One ring that is both the turning race of a slewing bearing and the gear that drives it. Heights are from the face that the load's plate bears on.

- Plate: centred by this ring in a 450 recess, 4.5 deep. 20 M16 load bolts on a 479 circle, from 0°; one M10 at 81°.
- Balls: 25 mm on a 420 track, at height 43; up to 48 kN each, either way along the axis.
- Fixed race inside: 416.9 outside.
- Worm: hard, hourglass, one right-hand start; axis 290 from the centre at height 43; throat 72, root 56, lead angle 4.4°. It wraps five to six teeth.
- Ratio 104:1; backlash at most 0.1°.
- Rubber seal: foot 429 outside, 3.9 thick before squeezing, at height 3 to 6.
- Holding 72.3 kNm at rest puts 281 kN on the engaged teeth.
- Room: 530 across, up to height 68.
- 1,500 a year.

The race must be hard and the teeth tough, so a quenched and tempered ring of 42CrMo4 is turned and hobbed. Then only the raceway is induction hardened and ground. The tough teeth can bed in on the hard worm.

There are 104 teeth of module 5, inclined 4° to suit the worm's lead. Their tips reach a radius of 261, 1 mm short of the worm's root. They are 42 mm wide and about 11 thick at the root; shared by five, 281 kN averages about 122 MPa in shear. The gaps are 0.3 mm wider than the thread needs, which is 0.07° of backlash.

Below the teeth the hub is 504 across, just inside the tooth roots, so the hob runs out freely. The M16 threads are 30 deep and keep 4.5 mm to the hub's outside.

The raceway is two 13 mm arcs that touch the balls at 45°. A collar of 449.88, 4 high, centres the plate. A 3 mm groove squeezes the seal's foot.

The model, in CadQuery:

```python
"""Worm wheel. The bearing's outer ring, with the teeth round it.
z = 0 lies 16 mm below the face that the load's plate bears on."""

import cadquery as cq
from math import acos, atan, cos, degrees, pi, radians, sin, sqrt, tan

PLATE_T = 16
TEETH_Z = 38
AXIS_Z = 59
WHEEL_TOP = 80
EDGE = 1
BOLTS = 20
OUTPUT_PCD = 479
BOLT_AT = range(0, 360, 360 // BOLTS)
PITCH = {6: 1, 8: 1.25, 10: 1.5, 12: 1.75, 16: 2}
CORE = {6: 5, 8: 6.8, 10: 8.5, 12: 10.2, 16: 14}
TAP = {6: 15, 8: 13, 10: 18, 12: 24, 16: 30}
PLATE_SCREW_AT = (81,)
TRACK_D = 420
BALL_D = 25
GROOVE_R = 13
BALL_PLAY = 0.03
ARCH = (GROOVE_R - BALL_D / 2 - BALL_PLAY) * cos(radians(45))
WHEEL_BORE = 423
HUB_D = 504
MODULE, TEETH, PRESSURE, HELIX, SHIFT, BACKLASH = 5, 104, 20, 4, -0.4, 0.3
PITCH_R = TEETH * MODULE / (2 * cos(radians(HELIX)))
WHEEL_LEAD = 2 * pi * PITCH_R / tan(radians(HELIX))
TIP_R, ROOT_R = 261, PITCH_R + (SHIFT - 1.25) * MODULE
REGISTER_D, REGISTER_Z, REGISTER_PLAY = 450, 12, 0.12  # the wheel's collar centres the load's plate
WHEEL_OUTSIDE = [((REGISTER_D - REGISTER_PLAY) / 2 - EDGE / 2, REGISTER_Z), ((REGISTER_D - REGISTER_PLAY) / 2, REGISTER_Z + EDGE), ((REGISTER_D - REGISTER_PLAY) / 2, PLATE_T),
                 (HUB_D / 2 - EDGE, PLATE_T), (HUB_D / 2, PLATE_T + EDGE), (HUB_D / 2, TEETH_Z), (TIP_R, TEETH_Z + 3), (TIP_R, WHEEL_TOP - 3), (HUB_D / 2, WHEEL_TOP)]
WHEEL_INSIDE = [(WHEEL_BORE / 2, REGISTER_Z), (WHEEL_BORE / 2, WHEEL_TOP - EDGE), (WHEEL_BORE / 2 + EDGE, WHEEL_TOP)]
WIPER_D = 429
WIPER_Z = 19
WIPER_T = 3


def polar(r, angle):
    return r * cos(radians(angle)), r * sin(radians(angle))


def circle_of(pcd, angles):
    """Places on a bolt circle."""
    return [polar(pcd / 2, a) for a in angles]


def turned(*section):
    """A section of (radius, z) corners, revolved about z."""
    return cq.Workplane("XZ").polyline(section).close().revolve(360, (0, 0, 0), (0, 1, 0))


def band(bore, outside, z0, z1):
    return turned((bore / 2, z0), (outside / 2, z0), (outside / 2, z1), (bore / 2, z1))


def tapped(body, size, places):
    """A blind tapped hole up from the plate's face at each place."""
    depth = TAP[size]
    for d, length in ((CORE[size], depth + 2 * PITCH[size]), (size, depth)):
        body = body.cut(
            cq.Workplane("XY", origin=(0, 0, PLATE_T)).pushPoints(places).circle(d / 2).extrude(length)
        )
    return body


def raceway(side, track_r=TRACK_D / 2):
    """Gothic-arch groove that touches the balls at 45 degrees: side -1 is the inner ring's."""
    r = track_r - side * ARCH
    half_width = sqrt(GROOVE_R**2 - ARCH**2)
    return (
        cq.Workplane("XZ")
        .moveTo(r - half_width, AXIS_Z)
        .threePointArc((r, AXIS_Z + GROOVE_R - ARCH), (r + half_width, AXIS_Z))
        .threePointArc((r, AXIS_Z - GROOVE_R + ARCH), (r - half_width, AXIS_Z))
        .close()
        .revolve(360, (0, 0, 0), (0, 1, 0))
    )


def half_gap(r, backlash=0):
    """Degrees from the middle of a gap of the wheel to its involute flank at radius r."""
    pressure = atan(tan(radians(PRESSURE)) / cos(radians(HELIX)))
    roll = acos(PITCH_R * cos(pressure) / r)
    at_pitch = pi / (2 * TEETH) + (backlash / 2 - SHIFT * MODULE * tan(pressure)) / PITCH_R
    return degrees(at_pitch + tan(roll) - roll - tan(pressure) + pressure)


def tooth_gap():
    """One gap on +x, inclined by the worm's mean lead angle."""
    flank = [polar(r, half_gap(r, BACKLASH)) for r in (ROOT_R, (ROOT_R + TIP_R) / 2, TIP_R + 1)]
    root, middle, tip = [(x, -y) for x, y in flank]
    sections = [
        cq.Workplane("XY", origin=(0, 0, z))
        .transformed(rotate=(0, 0, 360 * (z - AXIS_Z) / WHEEL_LEAD))
        .moveTo(*flank[0])
        .threePointArc(flank[1], flank[2])
        .lineTo(*tip)
        .threePointArc(middle, root)
        .close()
        .val()
        for z in (TEETH_Z, WHEEL_TOP)
    ]
    return cq.Solid.makeLoft(sections, True)


wheel = (
    turned(*WHEEL_OUTSIDE, *WHEEL_INSIDE[::-1])
    .cut(raceway(1))
    .cut(band(TRACK_D, WIPER_D, WIPER_Z, WIPER_Z + WIPER_T))
)
wheel = tapped(wheel, 16, circle_of(OUTPUT_PCD, BOLT_AT))
wheel = tapped(wheel, 10, circle_of(OUTPUT_PCD, PLATE_SCREW_AT))

gap = tooth_gap()
gaps = cq.Workplane("XY").polarArray(0, 0, 360, TEETH).eachpoint(lambda loc: gap.moved(loc))

result = wheel.cut(gaps)
```
